On a gas panel, two stainless hose outlets each leave a length of thread bare, which catches wiping cloths and gloves and has to be covered. Measured outward from the shoulder of the outlet's 11 mm body, there is a 6.2 mm neck up to 2 mm, an M8 x 1.25 thread up to 11.5 mm, and then a stem for hose of 4.8 mm bore that must stay free over its whole length. The second outlet stands 21 mm to the side, axis to axis; the cover is put on and taken off with the fingers, carries no hose load, meets 70% ethanol, and is needed 600 times a year.

Only a smooth sleeve with an M8 thread is needed, turned from acetal bar. At 600 a year a mould would not pay. Acetal withstands ethanol and, unlike a second stainless part, does not gall on the outlet's thread when it is turned dry by hand.

The collar is 11.5 mm long. It starts on the body's shoulder and ends exactly where the hose stem begins, so it hides the whole thread and the hose can still be pushed fully home. The thread runs through its full length and engages over 9.5 mm.

An outside diameter of 13 mm leaves 2.5 mm of wall over the M8 thread and stands 1 mm proud of the body all round, which gives the fingers an edge. Between the two collars 21 - 13 = 8 mm remains. The outer end has a 1 mm chamfer, so that no sharp edge faces the hand that fits the hose.

CAD program (build123d, mm):

```python
"""Outlet collar. z runs outward from the gas panel's face; the shoulder of the outlet's body is at z = 9."""

from build123d import *

CUT = Mode.SUBTRACT


def rod(d, z0, z1, at=((0, 0),), mode=Mode.ADD):
    with Locations(*[(x, y, (z0 + z1) / 2) for x, y in at]):
        Cylinder(d / 2, abs(z1 - z0), mode=mode)


def turned(*profile, mode=Mode.ADD):
    """Revolves (diameter, z) corners, closed along the axis."""
    with BuildSketch(Plane.XZ, mode=Mode.PRIVATE) as half:
        Polygon((0, profile[0][1]), *[(d / 2, z) for d, z in profile], (0, profile[-1][1]), align=None)
    revolve(half.sketch, Axis.Z, mode=mode)


with BuildPart() as collar:
    turned((13, 9), (13, 19.5), (11, 20.5))
    rod(8, 9, 21, mode=CUT)

result = collar.part
```
